- Carries the outer magnets of a rotary vacuum feedthrough round its closed can, and shows the shaft's angle.
- Lengths run back from the fixed shoulder's rear face. Steel bearings carry it: outer rings 24 x 5 mm at 1 to 6, 21 x 5 at 31 to 36.
- Six alternating magnets, 20 x 6 x 2.4 mm, start at 7.5, inner faces 7.6 mm off-axis. A 23.92 mm liner flange (6 to 7.4) and a 20.92 mm ring (27.6 to 31) enclose them.
- A 2.5 mm dowel, 12.75 mm off-axis, is driven at 42: 0.45 N m, so 35 N.
- Window: 8 mm wide, to 14.75, facing the dowel at zero. Swing: 180 degrees, counterclockwise seen from the rear, read within 10.
- For bakes at 250 °C, an M3 screw presses on its front, 13.5 mm off-axis.
- It stops from 21 rad/s; keep inertia low.
- Room: 31 mm bore, 0 to 36.5.
- 300 a year.

The rotor must close the magnets' flux and keep its bearings tight at 250 °C. Turned 430 stainless does both: it is magnetic and grows like the bearing rings, pressed into 23.99 and 20.99 mm seats.

- **Keyways:** six, 6.1 mm wide, broached right through. Their corners reach √(10² + 3.05²) = 10.45 mm, just inside the rear seat's 10.495, so neither seat is cut. They locate the magnets without glue.
- **Waist:** 25 mm across for 12 mm of length. It removes 20 g, or ½ x 0.020 x (0.015² + 0.0125²) = 3.8e-6 kg m², and leaves 2.5 mm of steel behind the keyway floors.
- **Dowel hole:** 2.49 mm for a press fit, 6 deep, with 0.8 mm of wall left beside the chamfers. Peak pressure is 35 / (2.5 x 6) + 6 x 35 x 9 / (2.5 x 6²) = 23 MPa.
- **Scale:** ticks every 5 degrees on the 30 mm rim, longer every 30. The window spans about 31 degrees, so a long one always shows. But the long ones are all alike: without figures, 30 can't be told from 60 or 90, and the angle isn't read within 10 degrees. So figures 1.5 mm high are engraved at every 15 degrees from 0 to 180, 5 to 6.5 mm behind the front face, with their tops toward it. Their digits are only 0.8 mm wide, which keeps the widest figures to 3 mm and 0.9 mm apart. 3 mm is 11.5 degrees, and 15 + 11.5 = 26.5 is less than the window's 31, so a whole one always shows.
- **Front face:** 2.6 mm wide, for the locking screw.

CAD program (build123d, mm):

```python
"""Outer rotor. Its front face is at z = 0, 0.5 mm behind the fixed shoulder's rear face, and z runs back.

Names with _Z count from the feedthrough's flange face, 39.5 mm ahead of the shoulder's rear face.
"""

from build123d import *

LEAD = 0.2
ROTOR_FRONT = (15, 24, 5)  # 6802
ROTOR_REAR = (12, 21, 5)  # 6801
FRONT_SEAT_Z = 40.5
REAR_SEAT_Z = 70.5
CLIP_Z = REAR_SEAT_Z + ROTOR_REAR[2]
REAM, REAM_SHORT = 0.2, 0.5  # a blind bore ends at its drill's size
POLES, MAGNET_Z, MAGNET_L = 6, 47, 20
MAGNET_GAP = 0.05
END_GAP = 0.1
OUTER_W, OUTER_T = 6, 2.4
LINER_D = 15.1
OUTER_R = LINER_D / 2 + MAGNET_GAP
KEYWAY_W, KEYWAY_R = OUTER_W + 2 * MAGNET_GAP, OUTER_R + OUTER_T
ROTOR_D, ROTOR_Z = 30, 40
ROTOR_L, ROTOR_BORE = CLIP_Z - ROTOR_Z, 18.5
ROTOR_SEATS = ROTOR_FRONT[1] - 0.01, ROTOR_REAR[1] - 0.01  # M7; rings and rotor grow alike
WAIST_D, WAIST_FROM, WAIST_TO = 25, 16, 28  # for low inertia
LINER_Z, KEEPER_Z = FRONT_SEAT_Z + ROTOR_FRONT[2], MAGNET_Z + MAGNET_L + END_GAP
LINER_T = MAGNET_Z - END_GAP - LINER_Z
DOG_D = 2.5
DOG_R = 12.75
DOG_HOLE = 2.49
DOG_DEEP = 6
SWING, TICK_STEP, LONG_EVERY = 180, 5, 30
TICK_W, TICK_DEEP, TICK_L, LONG_TICK_L = 0.24, 0.15, 3, 4.5
TICKS = [(-a, TICK_L if a % LONG_EVERY else LONG_TICK_L) for a in range(0, SWING + 1, TICK_STEP)]
FIGURE_EVERY, FIGURE_FROM, FIGURE_H = 15, 5, 1.5  # a whole figure always shows in the window
DIGIT_W, DIGIT_STEP = 0.8, 4.2  # the step is in degrees, 1.1 mm on the rim
FIGURES = [(int(n), -a - DIGIT_STEP * (i - (len(str(a)) - 1) / 2))
           for a in range(0, SWING + 1, FIGURE_EVERY) for i, n in enumerate(str(a))]
# Strokes of the digits 0 to 9: a to f run clockwise from the top, g is the middle bar
STROKES = "abcdef", "bc", "abdeg", "abcdg", "bcfg", "acdfg", "acdefg", "abc", "abcdefg", "abcdfg"
UP = (Align.CENTER, Align.CENTER, Align.MIN)
OUTWARD = (Align.MIN, Align.CENTER, Align.MIN)
CUT = Mode.SUBTRACT


def disc(d, start, end, mode=Mode.ADD):
    with Locations((0, 0, start)):
        Cylinder(d / 2, end - start, align=UP, mode=mode)


def rims(builder, *circles):
    """The round edges at each (diameter, height)."""
    return [e for e in builder.edges().filter_by(GeomType.CIRCLE) for d, z in circles
            if abs(2 * e.radius - d) < 1e-3 and (e.arc_center - Vector(0, 0, z)).length < 1e-3]


def tick(d, angle, z):
    """Section of an engraved line on a diameter."""
    with BuildSketch(Plane.XY.offset(z)) as vee:
        Polygon((d / 2 - TICK_DEEP, 0), (d / 2 + TICK_DEEP, -TICK_W), (d / 2 + TICK_DEEP, TICK_W), align=None, rotation=angle)
    return vee.sketch


def digit(n, angle):
    """Outline of an engraved digit on the rim, its top toward the front face."""
    x, y = (DIGIT_W - TICK_W) / 2, (FIGURE_H - TICK_W) / 2
    places = {"a": (0, y), "b": (x, y / 2), "c": (x, -y / 2), "d": (0, -y), "e": (-x, -y / 2), "f": (-x, y / 2), "g": (0, 0)}
    with BuildSketch(Rot(Z=angle) * Pos(ROTOR_D / 2, 0, FIGURE_FROM + FIGURE_H / 2) * Rot(Y=90) * Rot(Z=-90)) as outline:
        for stroke in STROKES[n]:
            with Locations(places[stroke]):
                Rectangle(*((DIGIT_W, TICK_W) if stroke in "adg" else (TICK_W, y + TICK_W)))
    return outline.sketch


front, rear = ROTOR_SEATS
with BuildPart() as rotor:
    disc(ROTOR_D, 0, WAIST_FROM)
    disc(WAIST_D, WAIST_FROM, WAIST_TO)
    disc(ROTOR_D, WAIST_TO, ROTOR_L)
    Hole(ROTOR_BORE / 2)
    disc(front, 0, LINER_Z + LINER_T - ROTOR_Z, CUT)
    disc(rear, KEEPER_Z - ROTOR_Z, ROTOR_L, CUT)
    chamfer(rims(rotor, (ROTOR_D, 0), (ROTOR_D, ROTOR_L), (front, 0), (rear, ROTOR_L)), LEAD)
    with PolarLocations(0, POLES):  # keyways for the magnets
        Box(KEYWAY_R, KEYWAY_W, ROTOR_L, align=OUTWARD, mode=CUT)
    with Locations((DOG_R, 0)):
        disc(DOG_D - REAM, ROTOR_L - DOG_DEEP - REAM_SHORT, ROTOR_L, CUT)
        disc(DOG_HOLE, ROTOR_L - DOG_DEEP, ROTOR_L, CUT)
    for angle, length in TICKS:
        extrude(tick(ROTOR_D, angle, 0), length, mode=CUT)
    for n, angle in FIGURES:
        extrude(digit(n, angle), TICK_DEEP, both=True, mode=CUT)

result = rotor.part
```
